Two motor leads leave the junction box of a robot's elbow through its floor. Something must hold them there and keep dust out of the box.

- The hole in the aluminium box is left as cast: 24 mm across, with at least 6 mm of depth above a lip that narrows it to 20 mm on the outside.
- Leads: one of 9 mm, centred 4 mm from the hole's axis, and one of 6 mm, centred 6 mm from it on the opposite side.
- Any pull comes from outside, toward the lip.
- The leads flex little here, but the arm shakes. Welding fume and grinding dust surround the box.
- It must go in by hand from inside the box, without screws.
- Yearly need: 300.

Because the hole is as cast, its size varies, and the plug has to be soft enough to take that up. I use an NBR disc 25.2 mm across, 1.2 over the hole, pressed in from inside. A tug on the leads only seats it harder against the lip, so it needs no fastener.

It is 6 mm thick, to match the depth above the lip. The two holes are 8.6 and 5.6 mm, each 0.4 under its lead, which grips and seals them. Nearly 3 mm of rubber remains between the holes and almost 4 mm outside them, so the disc does not tear when the leads are fitted.

Laser cutting from 6 mm sheet gives the disc and its holes in one step. A knife cut from each hole to the rim then lets its lead be laid in.

The part in OpenSCAD (millimetres):

```openscad
// J3 lead clamp.

$fn = 96;
eps = 0.01;

GRIP_T = 6;
GRIP_ON_CABLE = 0.4;
GRIP_CORED = 1.2;
LEAD_PORT_D = 24;
J3_LEADS = [[9, 0, 4], [6, 0, -6]];  // cable diameter, x, y


module disc(d, thickness, cables) {
    difference() {
        cylinder(d = d, h = thickness);
        for (c = cables)
            translate([c[1], c[2], -eps])
                cylinder(d = c[0] - GRIP_ON_CABLE, h = thickness + 2 * eps);
    }
}


disc(LEAD_PORT_D + GRIP_CORED, GRIP_T, J3_LEADS);
```
